The outer vertical edge of an upholstered headboard wing needs padding under its fabric, so that the edge feels soft and looks gently rounded. The surface to be padded is flat, 89 mm wide from front to back, and runs from 1 mm to 1,510 mm above the floor. At the top it meets the wing's top edge at a right angle; that edge carries padding of the same width, 13 mm high in the middle, and the fabric must pass round the corner without a hollow. The fabric is 1 mm thick and stretched tight. Shoulders and hands press on the padding, but it carries no structural load. Two are needed a bed, 2,000 a year.

Foam glued to the edge gives the softness, and a profile sawn to one section gives the rounding without shaping by hand. The roll is 89 mm wide, to match the surface. It rises from about 5 mm at its front and back edges to 13 mm in the middle, so the stretched fabric lies on a curve and does not bridge a flat.

The bottom end is cut square at the floor. The top end is mitred at 45°, longest at the crown, because the top edge's padding has the same height. The two profiles then meet on one line and the curve runs on round the corner. Along its base the roll is 1,509 mm long, the full height of the edge.

CAD program (OpenSCAD, mm):

```openscad
/*
Wing side roll, drawn lying down: x runs up the wing's edge from the roll's bottom end,
1 mm above the floor; z points outward from the glued face at z = 0.
*/

$fn = 96;

FIELD_H = 303;
CENTRE_Z = 607;
CENTRE_H = 3 * FIELD_H;
HEAD_H = CENTRE_Z + CENTRE_H;
CROWN = 8;
CLOTH = 1;
FOAM = 25;
ROLL = 6;
BOARD = 9;
BATTEN_D = 55;
HEAD_T = FOAM + BOARD + BATTEN_D + 2 * CLOTH;

// Section of a padded panel: x through its depth, y up to the crowned edge.
module crowned(height, depth, crown, inset) {
    r = (pow(depth / 2, 2) + pow(crown, 2)) / (2 * crown);
    half_angle = asin(depth / 2 / r);

    translate([-depth / 2, -ROLL])
        offset(delta = -inset)
            polygon(concat(
                [[0, 0], [depth, 0]],
                [for (i = [0 : $fn])
                    let (a = half_angle * (1 - 2 * i / $fn))
                    [depth / 2 + r * sin(a), height + crown - r + r * cos(a)]]
            ));
}

length = HEAD_H - ROLL - CLOTH;
depth = HEAD_T;
crown = CROWN;
rise = 2 * ROLL + crown;

// Side view: flat underneath, mitred at 45 degrees at the far end
module side() {
    rotate([90, 0, 0])
        linear_extrude(height = 2 * depth, center = true)
            polygon([[0, 0], [length, 0], [length + rise, rise], [0, rise]]);
}

intersection() {
    rotate([90, 0, 90])
        linear_extrude(height = length + rise)
            crowned(2 * ROLL, depth, crown, CLOTH);
    side();
}
```
